Attendants fold this door down to reach the cooking belts of a countertop pancake machine, and guests watch through its glass from about x -230 to 255. With x from the middle, y back from the door's closed face and z from the counter, it turns on two 45 mm weld-on hinge leaves at x ±134, whose axis is at y -3, z 120.5 and whose plates end at z 130; the top cover's front edge is at y -22, z 316, and the side panels, flush at x ±298.8, begin at y 41 up to z 275 and then slope forward at 45° to y 1. Two M16 release plungers at x ±255 must be pressed from below, a 62 mm drum at x 250, z 151 is drawn forward over the open door, and the complete door weighs about 1.9 kg; 1,000 are made a year, for steam and daily washing.

The door is 1 mm stainless 304, laser cut and folded, which stands washing and needs no press tool. It is 597.6 mm wide, flush with the side panels.

The face rises from z 130 to 293. It then slopes 22 mm forward up to z 307 and rises to z 315, 1 mm below the top cover. That slope forms a lip, and the two 16.2 mm plunger holes lie in its underside, where fingers reach them from below.

Side returns 40 mm deep stiffen the face and stop 1 mm short of the side panels, following their 45° slope. An 8 mm bottom flange rests on the hinge leaves. It is cut away from x 215 to the right end, because the drum passes there when the door is open.

The window follows the tapering cooking zone. It is 496 mm long, 90 mm high at the left and 45 mm at the right, with corners rounded by 10 to 17 mm.

The model, in FreeCAD:

```python
"""Door."""

import FreeCAD as App
import Part
from FreeCAD import Vector
from math import atan2, cos, degrees, hypot, radians, sin, tan

T = 1.0
B = 2 * T
PANEL_X = 298.8
SEAM = 316
NOSE = (-22, SEAM)
PANEL_Y = 41
PANEL_KNEE = 275
BODY_Z = 130
DOOR = [(8, BODY_Z), (0, BODY_Z), (0, 293), (NOSE[0], 307), (NOSE[0], SEAM - 1)]
DOOR_DEPTH, LIP_SLOTS, DRUM_NOTCH = PANEL_Y - 1, (-255, 255), (215, 142)
BUTTON_UP = 12
BUTTON_D = 16
WINDOW = [(-237, 181, 14), (259, 165, 15), (259, 210, 17), (-152, 245.5, 10), (-156, 271, 12), (-237, 271, 12)]


def front(y):
    """Sketch in x and z; a positive extrusion comes forward."""
    return App.Placement(Vector(0, y, 0), App.Rotation(Vector(1, 0, 0), 90))


def side(x):
    """Sketch in y and z; a positive extrusion goes right."""
    return App.Placement(Vector(x, 0, 0), App.Rotation(Vector(1, 1, 1), 120))


def level(z):
    return App.Placement(Vector(0, 0, z), App.Rotation())


def polar(r, angle):
    return r * cos(radians(angle)), r * sin(radians(angle))


def toward(p, q, distance):
    k = distance / hypot(q[0] - p[0], q[1] - p[1])
    return p[0] + k * (q[0] - p[0]), p[1] + k * (q[1] - p[1])


def turn_at(a, p, b):
    """The angle by which a path turns left at p."""
    u, v = (p[0] - a[0], p[1] - a[1]), (b[0] - p[0], b[1] - p[1])
    return atan2(u[0] * v[1] - u[1] * v[0], u[0] * v[0] + u[1] * v[1])


def shifted(points, distance):
    """The path moved to its left; rounded corners stay concentric."""
    moved = []
    for k, p in enumerate(points):
        a, b = points[k - 1], points[(k + 1) % len(points)]
        first, last = k == 0, k == len(points) - 1
        heading = atan2(b[1] - p[1], b[0] - p[0]) if first else atan2(p[1] - a[1], p[0] - a[0])
        turn = 0 if first or last else turn_at(a, p, b)
        du, dv = polar(distance / cos(turn / 2), degrees(heading + turn / 2) + 90)
        moved.append((p[0] + du, p[1] + dv, *(r and r - distance * (1 if turn > 0 else -1) for r in p[2:])))
    return moved


def outline(points):
    """A polygon; a third number rounds that corner."""
    corners = []
    for k, p in enumerate(points):
        a, b, r = points[k - 1], points[(k + 1) % len(points)], p[2] if len(p) > 2 else 0
        half = abs(turn_at(a, p, b)) / 2
        if r:
            start, end = toward(p, a, r * tan(half)), toward(p, b, r * tan(half))
            chord = ((start[0] + end[0]) / 2, (start[1] + end[1]) / 2)
            corner = [start, toward(p, chord, r / cos(half) - r), end]
        else:
            corner = [p[:2]]
        corners.append([Vector(u, v, 0) for u, v in corner])
    edges = []
    for a, b in zip(corners, corners[1:] + corners[:1]):
        if len(a) == 3:
            edges.append(Part.Arc(*a).toShape())
        edges.append(Part.LineSegment(a[-1], b[0]).toShape())
    return Part.Face(Part.Wire(edges))


def folded(points, t=T):
    """The section of folded sheet: one face follows the points, and the metal lies to their left."""
    radii = [0, *(2 * t if turn_at(*points[k:k + 3]) > 0 else t for k in range(len(points) - 2)), 0]
    face = [(*p, r) for p, r in zip(points, radii)]
    return outline(face + shifted(face, t)[::-1])


def handed(points, s):
    """A right-hand section, or its left-hand twin with the metal on the same side."""
    return points if s > 0 else [(-p[0], *p[1:]) for p in reversed(points)]


def block(x0, x1, y0, y1, z0, z1):
    return Part.makeBox(x1 - x0, y1 - y0, z1 - z0, Vector(x0, y0, z0))


def prism(plane, face, depth):
    solid = face.extrude(Vector(0, 0, depth))
    solid.Placement = plane
    return solid


BUTTON_WAY = Vector(0, DOOR[3][1] - DOOR[2][1], DOOR[2][0] - DOOR[3][0])
BUTTONS = [Vector(x, *toward(DOOR[2], DOOR[3], BUTTON_UP)) for x in LIP_SLOTS]

knee = DOOR[2][1]
part = prism(side(B - PANEL_X), folded(DOOR[::-1]), 2 * (PANEL_X - B))
# The bottom flange stops short, so that the lower drive drum passes over the open door.
part = part.cut(block(DRUM_NOTCH[0], PANEL_X, 0, DOOR[0][0], BODY_Z, BODY_Z + B))
part = part.fuse(block(DRUM_NOTCH[0] + 2, PANEL_X - B, 0, T, BODY_Z, BODY_Z + B)).removeSplitter()
for s in (-1, 1):
    bend = folded(handed([(PANEL_X - 5, 0), (PANEL_X, 0), (PANEL_X, 5)], s))
    part = part.fuse(prism(level(BODY_Z + 3), bend, knee - BODY_Z - 6)).removeSplitter()
    cheek = outline([(B, BODY_Z), (DOOR_DEPTH, BODY_Z, 2), (DOOR_DEPTH, PANEL_KNEE - 0.5), (B, PANEL_KNEE - 0.5 + DOOR_DEPTH - B)])
    part = part.fuse(prism(side(s * PANEL_X), cheek, -s * T)).removeSplitter()
part = part.cut(prism(front(0), outline(WINDOW), -T))
for button in BUTTONS:
    part = part.cut(Part.makeCylinder((BUTTON_D + 0.2) / 2, T, button, BUTTON_WAY))

result = part.removeSplitter()
Part.show(result)
```
